This panel closes the underside and both short ends of a lounger cushion's cloth cover, and the filling goes in through it.

- Finished cushion: 540 mm wide, 670 mm long, 100 mm thick, with edges rounded at 24 mm round the face and 16 mm round the underside.
- The other panel covers the face and both long sides, with their rounded edges. Seam allowances are 10 mm; at the ends, this panel's allowances go inside the other one.
- Filling: a soft foam block, 520 x 650 x 80 mm, wrapped in wadding. It must come out for washing.
- Zip: 510 mm long, with a 6 mm coil on 26 mm tape.
- The opening must not be sat on or lie against the slats below.
- Outdoor use. 6,000 a year.

The panel runs lengthwise: up one end, along the underside and up the other, with the rounded edges at both. It bends one way only, so it can be cut flat from 1 mm outdoor cloth without darts. Laid out, it is about 900 mm long.

The zip goes in one short end, away from both the sitter and the slats. That end has a flat 60 mm high between its rounded edges, and the 26 mm tape fits there without being bent. The opening is 510 x 6 mm at mid-height. It is 10 mm narrower than the foam, which is soft enough to squeeze through.

At the ends the cloth turns 10 mm round the upright corners and under the other panel, which gives the seams there their allowance. The allowance runs on where the seams cross the rounded edges, above and below each of the four upright corners, and is at least 10 mm wide there. With allowance only along the upright corners and the face, those eight places would have no cloth to sew. Steel-rule dies cut the panel and its opening.

CAD program (CadQuery, mm):

```python
"""Under cover. Underside and ends, one with the zip's opening. Its seam allowances lie inside the face cover."""

import cadquery as cq

PAD_W, PAD_L, PAD_T, CLOTH_T = 540, 670, 100, 1
FACE_R, UNDER_R, SEAM_LAP = 24, 16, 10
ZIP_L = 510
ZIP_W = 6
ZIP_Z = 50


def pad(side, low, high):
    """The cushion's shape, set in from its sides, its underside and its face."""
    return (
        cq.Workplane("XY", origin=(0, 0, low))
        .rect(PAD_W - 2 * side, PAD_L - 2 * side)
        .extrude(PAD_T - low - high)
        .edges(">Z")
        .fillet(FACE_R - side)
        .edges("<Z")
        .fillet(UNDER_R - side)
    )


wall = PAD_T - CLOTH_T - FACE_R - UNDER_R

cover = cq.Workplane("XY")
for face in pad(CLOTH_T, CLOTH_T, 2 * CLOTH_T).faces().vals():
    if abs(face.Center().x) < 1:
        cover = cover.union(face.thicken(CLOTH_T))

# the ends' allowances run on inside the other panel's rounded edges, at least SEAM_LAP wide; the fold along the seam isn't drawn
corners = (
    cq.Workplane("XY")
    .polyline([
        (PAD_W / 2 - FACE_R - SEAM_LAP + CLOTH_T / 2, PAD_L / 2 - FACE_R - SEAM_LAP),
        (PAD_W / 2 - UNDER_R, PAD_L / 2 - FACE_R - SEAM_LAP),
        (PAD_W / 2, PAD_L / 2 - CLOTH_T - SEAM_LAP),
        (PAD_W / 2, PAD_L / 2 - CLOTH_T / 2),
    ])
    .close()
    .extrude(PAD_T)
    .mirror("YZ", union=True)
    .mirror("XZ", union=True)
)
for face in pad(2 * CLOTH_T, 3 * CLOTH_T, 2 * CLOTH_T).faces().vals():
    if abs(face.Center().x) > 1:
        cover = cover.union(corners.intersect(face.thicken(CLOTH_T)))

cover = cover.cut(
    cq.Workplane("XY", origin=(0, 0, PAD_T)).box(PAD_W, PAD_L - 2 * (FACE_R + SEAM_LAP), FACE_R)
).cut(
    cq.Workplane("XY", origin=(0, 0, UNDER_R + wall / 2)).box(PAD_W, PAD_L, wall - 2 * CLOTH_T)
)

# the ends turn round the corners
ends = (
    cq.Workplane("XY", origin=(0, 0, UNDER_R + CLOTH_T))
    .rect(PAD_W - 2 * CLOTH_T, PAD_L)
    .extrude(wall - 2 * CLOTH_T)
    .edges("|Z")
    .fillet(2 * CLOTH_T)
    .faces("|Z")
    .shell(-CLOTH_T)
    .cut(cq.Workplane("XY").box(PAD_W, PAD_L - 2 * SEAM_LAP, 2 * PAD_T))
)

result = cover.union(ends).cut(
    cq.Workplane("XY", origin=(0, -PAD_L / 2, ZIP_Z)).box(ZIP_L, 4 * CLOTH_T, ZIP_W)
)
```
